- Task: turn the space under a cabinet's roof into a duct that spreads warm gas over the work below.
- Datum: the rear wall's inside face, and the roof's underside.
- The side walls are 618 mm apart.
- Gas rises behind an upright panel whose faces are 74 and 80 mm from the rear wall; its top edge is 46.5 mm below the roof.
- A skylight begins 300 mm from the rear wall and must stay uncovered.
- On the left wall a strip 10 mm wide has its top 46 mm below the roof.
- Two fans feed the duct through round openings of 57 mm. The outlets should not throttle them, and should serve the whole width.
- It carries only its own weight and the fans' slight pressure.
- Gas at 40 °C, up to 70% humidity; wiped with mild detergent or dilute peroxide.
- One per cabinet, 150 a year.

With the roof and walls already there, the duct lacks only a bottom and a front. One strip of 6 mm acrylic, bent once through 90°, supplies both and saves a cemented joint along the lower front edge. It is laser-cut with its slots, bent hot and annealed. The inside radius is 6 mm, one thickness.

The bottom lies 46 mm below the roof, just above the upright panel, and leaves a passage 40 mm high. The front stands 245 mm from the rear wall, 55 mm behind the skylight.

Thirteen slots, 50 x 8 mm at 45 mm pitch, spread the gas over 548 mm of the 618 mm width. Each opens 386 mm², together 5,020 mm². The two fan openings have 2 x 2,552 = 5,100 mm², so the outlets are about as large as what feeds them. The slots start 8 mm behind the bend, so heating does not distort them.

The model, in OpenSCAD:

```openscad
// Ceiling, drawn upside down: in the cabinet the bent flange points up and meets the roof.
// The origin is midway along the rear edge, on the face that looks down in the cabinet,
// 74 mm from the rear wall and 46 mm below the roof; y runs to the front.

$fn = 96;

THICK = 10;
THIN = 6;
TOP = 532;
HALF = 315;
INNER = HALF - THIN;
UNDER = TOP - THICK;
DUCT_Y = 500;
CEILING_Y = 335;
CEILING_Z = 476;

corner = DUCT_Y + THIN - CEILING_Y;
flange = UNDER - CEILING_Z;
r = 2 * THIN;
eps = 0.01;

function arc(centre, radius, from, to, steps = $fn / 4) =
    [for (i = [0 : steps])
        let (a = from + (to - from) * i / steps)
        centre + radius * [cos(a), sin(a)]];

// Sheet of thickness t, bent down by 90 degrees at the corner; r is the outer radius
module bent(width, corner, flange, t, r) {
    centre = [corner - r, -r];
    rotate([90, 0, 90])
        linear_extrude(width, center = true)
            polygon(concat(
                [[0, 0], [0, -t]],
                arc(centre, r - t, 90, 0),
                [[corner - t, -flange], [corner, -flange]],
                arc(centre, r, 0, 90)
            ));
}

module slot(length, width) {
    hull()
        for (y = [-1, 1])
            translate([0, y * (length - width) / 2])
                circle(d = width);
}

difference() {
    bent(2 * INNER, corner, flange, THIN, r);

    // air outlets
    for (i = [-6 : 6])
        translate([45 * i, corner - 45, -THIN - eps])
            linear_extrude(THIN + 2 * eps)
                slot(50, 8);
}
```
